Design the right-hand door of a machine's lower cabinet. It closes against a central upright, beside a mirrored left door.

Datum: the vertical hinge axis at sill height, seen from the front.

- The post's face is 13.5 mm to the right; the line between the doors is 361.5 mm to the left.
- The lintel is 325 mm above the sill. Bush flanges take 2 mm at top and bottom.
- The frame's front face is 9.5 mm ahead of the axis, and the upright's face 10.5 mm behind it.
- Two steel hinge blocks, 16 mm square and 30 mm high, sit on the axis at the door's ends and are welded in.
- Lock: M16 neck 314.5 mm left and 200 mm up. Its case needs a round-ended well 17.6 mm wide, from 20.2 to 67.8 mm below the neck.
- A stay's M5 stud stands on the door's bottom, 80 mm left of the axis and 1.5 mm behind it. It stops the door at 100 degrees.
- An M5 earth stud is welded to the inside of the face, 31.5 mm left of the axis and 62 mm up. The hinges turn in plastic bushes, so they don't earth the door.
- 100 a year.

A shallow pan is stiff enough in thin sheet, so the door is 1.5 mm DC01, laser-cut and bent 20 mm deep. Its front lies flush with the frame and its flanges reach back to the upright.

The face is 369.5 x 320 mm. That leaves 1.5 mm to the centre line and 4 mm to the post. The post gap matters: the hinge-side corner swings outward. With a 3 mm outside bend radius it moves 2.7 mm toward the post, and 1.3 mm remains.

The hinge blocks fit the inside of the pan's corner, where two faces can be welded. Top and bottom flanges stop 14 mm from the axis, clear of the blocks, and small reliefs separate the bends. The bottom flange carries the 5 mm hole for the stay's stud. A 16.3 mm hole and an 18 x 48 mm slot take the lock. The earth stud needs no hole. Powder coat follows welding, with the earth stud masked.

The part in OpenSCAD (millimetres):

```openscad
// Right door. The origin lies on the hinge axis at the door's bottom edge, 2 mm above the sill.

$fn = 96;
eps = 0.01;

WIDTH = 850;
SIDE = WIDTH / 2;
SKIN = 1.5;
FRAME_Z = 105;
TUBE = 50;
INNER = SIDE - TUBE;
SILL_Z = FRAME_Z + TUBE;
LINTEL_Z = 480;
DOOR_GAP = 3;
HINGE_GAP = 4;  // the corner at the hinge swings 2.7 toward the post
DOOR_T = 20;
DOOR_LIFT = 2;
DOOR_W = INNER - HINGE_GAP - DOOR_GAP / 2;
DOOR_H = LINTEL_Z - SILL_Z - 2 * DOOR_LIFT - 1;
DOOR_Z = SILL_Z + DOOR_LIFT;
HINGE = 16;
PIVOT = SKIN + HINGE / 2;
PIVOT_X = INNER - HINGE_GAP - PIVOT;
STAY_EYE = [-80, 1.5];
LOCK_X = 47;
LOCK_Z = 355;
LOCK_THREAD = 16;
LOCK_WELL = [-9, 9, -68, -20];

free = PIVOT - DOOR_W;
back = DOOR_T - PIVOT;
lips = [free + 2 * SKIN + 4, -HINGE / 2 - 6];
lock = [LOCK_X - PIVOT_X, LOCK_Z - DOOR_Z];

// A rectangle with its two lower corners rounded.
module tray(u0, u1, v0, v1, r) {
    hull() {
        for (u = [u0 + r, u1 - r])
            translate([u, v0 + r]) circle(r);
        translate([u0, v1 - 1]) square([u1 - u0, 1]);
    }
}

// Sheet folded into a channel that opens to the back; bends have an inside radius of SKIN.
module fold(start, end) {
    difference() {
        tray(start, end, -PIVOT, back, 2 * SKIN);
        tray(start + SKIN, end - SKIN, -PIVOT + SKIN, back + eps, SKIN);
    }
}

module front_hole(x, z, d) {
    translate([x, -PIVOT - eps, z])
        rotate([-90, 0, 0])
            cylinder(h = PIVOT + eps, d = d);
}

difference() {
    union() {
        difference() {
            linear_extrude(DOOR_H) fold(free, PIVOT);
            // bend reliefs
            for (z = [0, DOOR_H])
                translate([lips[0] - SKIN, -PIVOT - eps, z - 3 * SKIN])
                    cube([lips[1] - lips[0] + 2 * SKIN, DOOR_T + 2 * eps, 6 * SKIN]);
        }
        translate([lips[1], 0, 0])
            rotate([0, -90, 0])
                linear_extrude(lips[1] - lips[0]) fold(0, DOOR_H);
    }

    translate([STAY_EYE[0], STAY_EYE[1], -eps])
        cylinder(h = SKIN + 2 * eps, d = 5);

    front_hole(lock[0], lock[1], LOCK_THREAD + 0.3);

    well_d = LOCK_WELL[1] - LOCK_WELL[0];
    hull()
        for (z = [LOCK_WELL[2] + well_d / 2, LOCK_WELL[3] - well_d / 2])
            front_hole(lock[0] + (LOCK_WELL[0] + LOCK_WELL[1]) / 2, lock[1] + z, well_d);
}
```
